The battery plugs of a drone need a firm place beside the landing gear, so that the crew can connect the pack with one hand. One per aircraft, 200 a year.

It is fixed to an upright round socket, 26 mm across, by the M4 x 40 cap screw that already crosses that socket level and left to right. Datum is where the screw crosses the socket's axis; x points outboard, z up. The screw needs its far end at x = -21 mm for the nut.

The two plugs lie level, fore and aft, at x = 26 mm, one 14 mm above and one 14 mm below the datum. Their bodies are 16 mm across, with an 18 mm collar on the front side. The battery's plugs come from the rear. Allow 100 N of push and pull by hand. Rain and spray reach it.

One existing screw has to hold the piece, so it goes straight between the two plugs and pulls the holder against the socket.

The holder is milled from 12 mm aluminium 6061-T6 plate. A neck 20 mm high ends in a 26 mm round seat, which stops the piece from twisting on the socket. The outer part is 50 mm high and 22 mm wide, which leaves about 3 mm round each plug. The bores are 16.2 mm for an epoxy joint.

The screw's head sits in an 8 mm recess down to x = 19, so the 40 mm screw ends at -21 as asked. That leaves 6 mm of metal under the head, and just under 2 mm between the recess and each bore.

Pulling a battery plug off draws the collar against the holder's front face. Pushing one on loads the epoxy alone: 100 N over about 600 mm² is under 0.2 MPa. The bores' front edges are chamfered to lead the plugs in.

The model, in build123d:

```python
"""Plug holder. Z is the axis of the socket that it is bolted to."""

from collections import namedtuple
from build123d import *

CLEAR = {3: 3.4, 4: 4.5, 5: 5.5, 6: 6.6}
PITCH = {3: 0.5, 4: 0.7, 5: 0.8, 6: 1}
EDGE = 0.5  # lead-in chamfer
GLUE_PLAY = 0.2  # across a bonded seat
SOCKET_D = 26
BULLET_D = 16
BULLET_X = 26
BULLET_Z = 14
HOLDER_T, HOLDER_WALL, HOLDER_FROM, HOLDER_SEAT, HOLDER_NECK, HOLDER_FILLET = 12, 3, 11, 19, 20, 3.2
X = Vector(1, 0, 0)
Z = Vector(0, 0, 1)
BOTH = (1, -1)
LOW = (Align.CENTER, Align.CENTER, Align.MIN)
Bore = namedtuple("Bore", "at along d depth kind core sink", defaults=("plain", 0, 0))


def drill(bores):
    """Cuts the holes from the part that is being built."""
    for b in bores:
        with Locations(Plane(b.at, z_dir=b.along)):
            Cylinder(b.d / 2, b.depth, align=LOW, mode=Mode.SUBTRACT)
            if b.core:
                Cylinder((b.d - PITCH[b.d]) / 2, b.core, align=LOW, mode=Mode.SUBTRACT)
        if b.sink:
            with Locations(Plane(Vector(b.at) - b.along * EDGE, z_dir=b.along)):
                Cone(b.sink / 2 + EDGE, 0, b.sink / 2 + EDGE, align=LOW, mode=Mode.SUBTRACT)


def across(at, along, d, width, kind="plain"):
    """A hole right through a piece of that width, whose middle is at."""
    return Bore(Vector(at) - along * (width / 2), along, d, width, kind)


HOLDER_H = 2 * BULLET_Z + BULLET_D + 2 * HOLDER_WALL
HOLDER_HOLES = [Bore(X * (BULLET_X + BULLET_D / 2 + HOLDER_WALL), -X, d, BULLET_X + BULLET_D / 2 + HOLDER_WALL - to)
                for d, to in ((8, HOLDER_SEAT), (CLEAR[4], HOLDER_FROM))]

with BuildPart() as part:
    with BuildSketch(Plane.XZ) as section:
        with Locations((BULLET_X, 0)):
            SlotOverall(HOLDER_H, BULLET_D + 2 * HOLDER_WALL, rotation=90)
            Rectangle(BULLET_X - HOLDER_FROM, HOLDER_NECK, align=(Align.MAX, Align.CENTER))
        fillet([v for v in section.vertices() if abs(abs(v.Y) - HOLDER_NECK / 2) < 0.01 and HOLDER_FROM < v.X < BULLET_X], HOLDER_FILLET)
        with Locations(*[(BULLET_X, s * BULLET_Z) for s in BOTH]):
            Circle((BULLET_D + GLUE_PLAY) / 2, mode=Mode.SUBTRACT)
    extrude(amount=HOLDER_T / 2, both=True)
    chamfer([edge for hole in part.faces().sort_by(Axis.Y)[-1].inner_wires() for edge in hole.edges()], EDGE)
    drill([across((0, 0, 0), Z, SOCKET_D, HOLDER_H), *HOLDER_HOLES])

result = part.part
```
